Please design the rotating cap of a drone's lift motor. It joins the magnet ring, the shaft and the propeller. Heights are measured down from its flat top face, on which the propeller's lower plate lies.

- Shaft: 17.01 mm, ending 0.5 down, held by an M8 screw and a heavy washer from above. The upper bearing's inner ring faces the cap at 15.5.
- Magnet ring: steel, 152 outside and 147.1 inside, its top edge at 7.5. The magnets inside it begin at 14.5. Twelve 3 mm spring pins go in radially at 10.5.
- Propeller: two M8 threads 42 mm either side of the axis, and four M5 threads at (±11, ±17).
- Stator: its core ends at 14.5 between radii 48 and 69, and its windings reach up to 9.5 between radii 54 and 67.5. The fixed cup inside them ends at 15.5.

It passes 40 N m and 600 N of lift, with the propeller's bending, at up to 2,200 rpm. The motor must breathe, in rain and spray. Volume: 8,000 a year.

The shape is a thin roof with deep webs under it, which die casting gives at once; turning it from bar would waste most of the metal at 8,000 a year. I use A380.

The roof is 3 mm thick, which leaves 6.5 mm over the windings. Six bosses take the propeller's threads. From each, a web about as deep as the bosses runs to the hub, 8.5 mm thick there and 4 at the boss, so the propeller's bending goes into the shaft and not into the roof. The webs are relieved over the fixed cup, and six low ribs stiffen the roof nearly out to the rim. The ribs pass 1.5 mm over the windings, and at their outer ends the air slots take 3.5 of their 5 mm.

The bore is turned to 16.98, a 0.03 press on the shaft, and the hub ends on the bearing's inner ring. A turned spigot of 147 centres the magnet ring. At 40 N m each of the twelve pins carries only about 45 N. Between the pins, twelve slots 3.5 mm high are milled through the rim for cooling air. Paint keeps the spray off.

The part in CadQuery (millimetres):

```python
"""Motor bell."""

from math import atan2, degrees, hypot, radians, tan

import cadquery as cq

WALL = 2.5  # mouldings and die castings
WALL_R = WALL / 2
BOTH = (1, -1)
BASE_R = 50
BASE_TOP = 104
SHAFT_D = 17
BELL_D = 152
BELL_FIT = 147
RING_TO = 112
BELL_TOP = 119.5
BELL_PINS, BELL_PIN_Z, VENT_Z, VENT_H, VENT_CUTTER, VENT_R = 12, 109, 113, 3.5, 32, 84
BLADE_PIVOT = 42
HUB_X, HUB_Y = 11, 17
CLAMP_SCREWS = [(HUB_X * a, HUB_Y * b) for a in BOTH for b in BOTH]


def turned(profile):
    """A profile (radius, height) revolved about z."""
    return cq.Workplane("XZ").polyline(profile).close().revolve(360, (0, 0, 0), (0, 1, 0))


PIN_ANGLES = [360 * (k + 0.5) / BELL_PINS for k in range(BELL_PINS)]
BLADE_PIVOTS = [(s * BLADE_PIVOT, 0) for s in BOTH]
BELL_SKIRT, BELL_ROOF = 106, BELL_TOP - 3
BELL_WEB = (8.5, 4)  # thickness at the hub and at a boss


def boss(d, centres, draft=2):
    """Round bosses that narrow from the roof down to the skirt."""
    length = BELL_ROOF + 1 - BELL_SKIRT
    tip_r = d / 2 - length * tan(radians(draft))
    return cq.Workplane("XY").newObject([
        cq.Solid.makeCone(d / 2, tip_r, length, cq.Vector(x, y, BELL_ROOF + 1), cq.Vector(0, 0, -1))
        for x, y in centres
    ])


def beam(x0, x1, half0, half1, end, draft):
    """A beam along x, of half widths half0 and half1, that narrows from the roof down to end by its draft."""
    depth = BELL_ROOF + 1 - end
    by = depth * tan(radians(draft))
    slope = (half0 - half1) / (x1 - x0)
    a0, a1 = x0 + by, x1 - by
    b0, b1 = (half0 - slope * (a - x0) - by * hypot(1, slope) for a in (a0, a1))
    return (
        cq.Workplane("XY", origin=(0, 0, BELL_ROOF + 1))
        .polyline([(x0, -half0), (x1, -half1), (x1, half1), (x0, half0)])
        .close()
        .workplane(offset=-depth)
        .polyline([(a0, -b0), (a1, -b1), (a1, b1), (a0, b0)])
        .close()
        .loft(ruled=True)
    )


def inside_corner(edge):
    """The corners of the webs and bosses with each other, the hub and the roof."""
    z = edge.Center().z
    return (
        BELL_SKIRT + 1 < z < BELL_ROOF + 0.1
        and edge.Length() < BELL_D
        and (z > BELL_ROOF - 0.1 or edge.geomType() != "LINE")
    )


def make_motor_bell():
    """Webs as deep as the bosses carry the propeller's bending from its six bosses into the shaft. The top face is at z = 119.5, and z points up."""
    root, tip = (t / 2 for t in BELL_WEB)
    bell = turned([
        (7.6, BASE_TOP - 0.5), (11, BASE_TOP - 0.5), (11.2, BELL_SKIRT), (13, BELL_SKIRT),
        (13.4, BELL_ROOF), (70, BELL_ROOF), (70.4, BELL_SKIRT), (73.9, BELL_SKIRT),
        (74.1, RING_TO - 0.4), (BELL_D / 2, RING_TO - 0.4), (74.5, BELL_TOP), (8, BELL_TOP),
    ])
    bell = bell.faces(">Z").edges(cq.selectors.RadiusNthSelector(-1)).fillet(1.5)

    bell = bell.union(boss(15, BLADE_PIVOTS)).union(boss(10, CLAMP_SCREWS))
    for x, y in BLADE_PIVOTS + CLAMP_SCREWS:
        web = beam(10, hypot(x, y), root, tip, BELL_SKIRT, draft=2)
        bell = bell.union(web.rotate((0, 0, 0), (0, 0, 1), degrees(atan2(y, x))))
    bell = bell.edges().filter(inside_corner).fillet(WALL_R)

    # clears the stator
    bell = bell.cut(turned([(26, BELL_SKIRT), (BASE_R, BELL_SKIRT), (BASE_R, BELL_SKIRT + 1), (32, BELL_SKIRT + 1)]))

    rib = beam(12, 71, 1.5, 1.5, 111.5, draft=3)
    ribs = cq.Workplane("XY")
    for k in range(6):
        ribs = ribs.add(rib.rotate((0, 0, 0), (0, 0, 1), 60 * k))
    bell = bell.union(ribs)

    # machined faces, shaft bore and vents
    bell = bell.cut(turned([(BELL_FIT / 2, BASE_TOP), (80, BASE_TOP), (80, RING_TO), (BELL_FIT / 2, RING_TO)]))
    bell = bell.cut(cq.Workplane("XY", origin=(0, 0, BASE_TOP - 1)).circle(15).extrude(1))
    bell = bell.cut(
        cq.Workplane("XY", origin=(0, 0, BASE_TOP)).circle((SHAFT_D - 0.02) / 2).extrude(BELL_TOP - BASE_TOP)
    )
    bell = bell.cut(
        cq.Workplane("XY", origin=(0, 0, VENT_Z))
        .polarArray(VENT_R, 0, 360, BELL_PINS)
        .circle(VENT_CUTTER / 2)
        .extrude(VENT_H)
    )

    # pin bores, and the threads for the blade pivots and the clamp screws
    pin = cq.Workplane("YZ", origin=(BELL_D / 2 - 8, 0, BELL_PIN_Z)).circle(3 / 2).extrude(8)
    for a in PIN_ANGLES:
        bell = bell.cut(pin.rotate((0, 0, 0), (0, 0, 1), a))
    top = cq.Workplane("XY", origin=(0, 0, BELL_TOP))
    bell = bell.cut(top.pushPoints(BLADE_PIVOTS).circle(8 / 2).extrude(-16))
    bell = bell.cut(top.pushPoints(CLAMP_SCREWS).circle(5 / 2).extrude(-15))
    return bell


result = make_motor_bell()
```
